Two of a quadcopter's four rotors turn anticlockwise, seen from above. This is their propeller; 24,000 are needed a year.

- Lift 21 N at 22,000 rpm.
- The motor gives 0.30 N m continuously.
- Room: a disc 254 mm across.
- Datum: the motor's seat, a flat face 12 mm across, z = 0. A 5 mm shaft rises from it to z = 17.5, threaded M5 from z = 5. A flanged lock nut, 7.6 mm high with an 11.6 mm flange, clamps the propeller.
- The motor's rim, 34 mm across, lies 2.7 mm below the seat.
- It must run true on the shaft, since balancing is done by hand.
- Our moulds fill no wall under 0.9 mm.
- Outdoor use, with the odd touch of grass.

Torque limits the diameter. For a given thrust it grows with the propeller's size: 186 mm should take 0.23 N m, while 254 mm of the same form would take 0.31 and overload the motor. Both figures need a test on a stand.

Two blades are moulded in one with the hub in glass-filled nylon, which is stiff, and cheap at this volume. Pitch is about 110 mm: at 60 mm radius the chord rises 4.4 mm in 15.3 mm, and 2π x 60 x 4.4 / 15.3 = 108.

The blades have a round nose. They stay at least 0.9 mm thick almost to the trailing edge, so that the mould fills, and a 0.8 mm bevel then thins them to 0.5 mm. Their roots swell to nearly the hub's height, for an estimated stress under 30 MPa.

The hub is 13 mm across and 6.5 mm high, which puts the nut fully on the thread. Its bore is reamed to 5.02 mm to run true.

CAD program (CadQuery, mm):

```python
"""Anticlockwise propeller. Its origin is the hub's centre, so the motor's seat lies at z = -3.25."""

import math
import cadquery as cq

BORE_DRAFT = 0.6
HUB_D, HUB_H, HUB_BORE = 13, 6.5, 5.02
TRAIL_T, TRAIL_WALL, TRAIL_BEVEL = 0.5, 0.9, 0.8  # the thinnest wall that fills runs on to a short bevel at the trailing edge
BLADE = [(3.5, 5.2, -1, -5.2, -1.4, 5.6), (6.5, 4.9, -0.1, -4.8, -1.6, 4.7), (10, 5.2, 1.4, -4.8, -2, 3.6), (15, 6.6, 3, -5.4, -2.7, 2.9), (22, 8.3, 3.9, -7.4, -3.6, 2.4), (31, 9.2, 4.1, -8.8, -3.9, 2.2),
         (45, 9.2, 3.2, -8.5, -3.1, 1.9), (60, 8.3, 2.4, -7, -2, 1.6), (75, 6.5, 1.7, -5.2, -1.1, 1.4), (87, 4.4, 1.2, -3.7, -0.4, 1.2), (93, 1.6, 0.7, -2.4, -0.1, 1.1)]


def lean(height, angle=BORE_DRAFT):
    return abs(height) * math.tan(math.radians(angle))


def blade_section(r, lead_y, lead_z, trail_y, trail_z, thick):
    along = lambda f, rise: (lead_y + f * (trail_y - lead_y), lead_z + f * (trail_z - lead_z) + rise)
    swell, land, bevel = thick - TRAIL_WALL, TRAIL_T / 2, 1 - TRAIL_BEVEL / (lead_y - trail_y)
    return (
        cq.Workplane("YZ", origin=(r, 0, 0))  # round at the nose
        .bezier([along(0, 0), along(0, 0.45 * thick), along(0.3, TRAIL_WALL + 1.3 * swell), along(0.65, TRAIL_WALL - land + 0.6 * swell), along(bevel, TRAIL_WALL - land)])
        .lineTo(*along(1, land))
        .lineTo(*along(1, -land))
        .bezier([along(1, -land), along(0.7, -land - 0.1 * swell), along(0.3, -land - 0.35 * swell), along(0, -0.3 * thick), along(0, 0)])
        .wire()
        .val()
    )


def make_blade():
    return cq.Workplane(obj=cq.Solid.makeLoft([blade_section(*row) for row in BLADE]))


def make_anticlockwise_propeller():
    end_r = HUB_D / 2 - lean(HUB_H / 2)
    hub = (
        cq.Workplane("XZ")
        .polyline([(HUB_BORE / 2, -HUB_H / 2), (end_r, -HUB_H / 2), (HUB_D / 2, 0), (end_r, HUB_H / 2), (HUB_BORE / 2, HUB_H / 2)])
        .close()
        .revolve(360, (0, 0), (0, 1))
    )
    blade = make_blade()
    return hub.union(blade).union(blade.rotate((0, 0, 0), (0, 0, 1), 180))


result = make_anticlockwise_propeller()
```
